A capacitor stands on two thin bent leads above a circuit board, and a hand can push its top sideways with 1 N. Design what steadies it. The datum is the board's face under the can's axis; x and y follow the board's edges.

The sleeved can is 6.6 mm across, its underside 3.65 mm up and its top 14.95 mm up. Its 0.5 mm leads enter the board at (-2.3, ±1.25). Beneath and beside it, three regulator lead tips stand 1 mm high at (0.1, -1.9), (0.1, 0.6) and (0.1, 3.1), and a solder joint 1.2 mm high at (0.1, -4.35). A diode 2.7 mm across and 5.2 mm long lies along y, its axis at x = 3.4, 1.65 mm up, centred on y = 0.8; its 0.8 mm leads run on along that axis to y = -4.3 and 5.9.

Stay inside the board's edge at x = -5.1, and off the connectors from x = 5.9 and the next capacitor at y = 5.5. Cleanroom air, 40 °C, 0.5 g shaking. The board is already washed and tested. 1,000 a year.

Unsupported, a 1 N push nearly 15 mm up puts about 600 MPa into the two leads, and they bend. The support has to fill an irregular space around live pins, so I dispense it in place: a non-slump silicone paste that insulates, bonds to board and sleeve, and cures at room temperature without a mould. A neutral-cure, low-volatile grade does not attack the copper and suits the cleanroom.

The bed is about 9 x 10 mm at the board and 5.3 mm high, so it grips up to 1.5 mm of the can's foot and leaves the top free. It narrows to 76% at its upper rim, as a paste settles. It closes round the can's leads, the three regulator tips and the solder joint, and flows against the diode, which gives it one more hold. The outline stays more than 1 mm from the connectors and the next capacitor.

The model, in CadQuery:

```python
"""Large silicone bed.

The origin is the board's face under the can's axis, but the model lies a quarter turn from the board:
its +x is the board's +y, and its +y is the board's -x. LARGE_BED is given in the board's x and y.
"""

import cadquery as cq

BOARD_T = 1.6
TAIL = 1  # clipped leads stand this far out of the board
GRID = 2.54
LEAD_W = 0.75
LEAD_T = 0.5
LEAD_BEND = 0.8
LARGE_CAN = (6.3, 11, 2.5, 3.8, 2.3)  # stands over U1's joints and D1
SLEEVE_T = 0.15
CAN_CORNER = 0.4
CAN_LEAD_D = 0.5
BED_GRIP = 1.5  # the silicone rises this far up a can
BED_SLUMP = [(0, 1), (0.55, 0.94), (1, 0.76)]  # share of the height, size of the outline there
LARGE_BED = [(-4.6, 0.2), (-4.2, -2.7), (-2.1, -4.9), (0.4, -5.6), (2.2, -4.4), (3.8, -2.5), (4.2, 0.3), (2.6, 3.2), (-1, 4.4), (-3.5, 3.1)]
DIODE_D, DIODE_L, DIODE_Z, DIODE_LEAD_D = 2.7, 5.2, 1.65, 0.8  # D1, onto which the large bed flows
JOINT_D, JOINT_H = 1.6, 1.2  # solder joints under the beds


def row(count, pitch, y=0):
    return [((k - (count - 1) / 2) * pitch, y) for k in range(count)]


PATTERNS = {
    "TO-220": row(3, GRID),
    "ceramic": row(2, 2.5),
}
POWER_INSET, REG_AT = 5.2, 25.2  # pin rows from the edge; each regulator's place along its edge
PARTS = {
    "U1": ("TO-220", POWER_INSET, REG_AT, 90),
    "D1": ("DO-41", 8.5, 25.4, 90),
    "C3": ("large can", 5.1, 24.6, 90),
    "C5": ("ceramic", POWER_INSET, 19, 270),  # on the underside
}


def place(ref):
    _, x, y, angle = PARTS[ref]
    return cq.Location((x, y, 0), (0, 0, 1), angle)


def holes(ref):
    return [place(ref) * cq.Location((x, y, 0)) for x, y in PATTERNS[PARTS[ref][0]]]


def can(size, skin=0):
    """A can over the board's top face at z = 0; skin makes it larger all round."""
    d, high, _, lift, _ = size
    return (
        cq.Workplane("XY", origin=(0, 0, lift - skin))
        .circle(d / 2 + skin)
        .extrude(high + 2 * skin)
        .edges("%CIRCLE")
        .fillet(CAN_CORNER + skin)
    )


def can_lead(size):
    _, _, _, lift, crank = size
    path = cq.Wire.makePolygon(
        [
            cq.Vector(0, 0, lift),
            cq.Vector(0, 0, crank),
            cq.Vector(0, crank, 0),
            cq.Vector(0, crank, -BOARD_T - TAIL),
        ]
    ).fillet(LEAD_BEND)
    return cq.Workplane("XY", origin=(0, 0, lift)).circle(CAN_LEAD_D / 2).sweep(path)


def bed(outline, size, ref, regulator, ceramic):
    """Silicone round the foot of a can and over the lead tips of its regulator and ceramic capacitor."""
    from_can = place(ref).inverse
    turn = cq.Location((0, 0, 0), (0, 0, 1), -PARTS[ref][3])
    x_dir = (turn * cq.Location((1, 0, 0))).toTuple()[0]
    sections = []
    for rise, spread in BED_SLUMP:
        plane = cq.Plane((0, 0, rise * (size[3] + BED_GRIP)), x_dir, (0, 0, 1))
        points = [(spread * x, spread * y) for x, y in outline]
        sections.append(cq.Workplane(plane).spline(points, periodic=True, makeWire=True).val())
    silicone = cq.Workplane(obj=cq.Solid.makeLoft(sections))

    silicone = silicone.cut(can(size, SLEEVE_T))
    for x, y in row(2, size[2]):
        silicone = silicone.cut(can_lead(size).translate((x, y, 0)))

    lead_tip = cq.Workplane("XY").box(LEAD_W, LEAD_T, 2 * TAIL).val()
    for hole in holes(regulator):
        silicone = silicone.cut(cq.Workplane(obj=lead_tip.moved(from_can * hole)))

    joint = cq.Workplane("XY").circle(JOINT_D / 2).extrude(JOINT_H, both=True).val()
    for hole in holes(ceramic):
        silicone = silicone.cut(cq.Workplane(obj=joint.moved(from_can * hole)))
    return silicone


silicone = bed(LARGE_BED, LARGE_CAN, "C3", "U1", "C5")

diode_at = place("C3").inverse * place("D1") * cq.Location((0, 0, DIODE_Z), (0, 1, 0), 90)
diode = cq.Workplane(cq.Plane(diode_at))
silicone = silicone.cut(diode.circle(DIODE_D / 2).extrude(DIODE_L / 2, both=True))
silicone = silicone.cut(
    cq.Workplane(cq.Plane(diode_at)).circle(DIODE_LEAD_D / 2).extrude(2 * GRID, both=True)
)

result = silicone
```
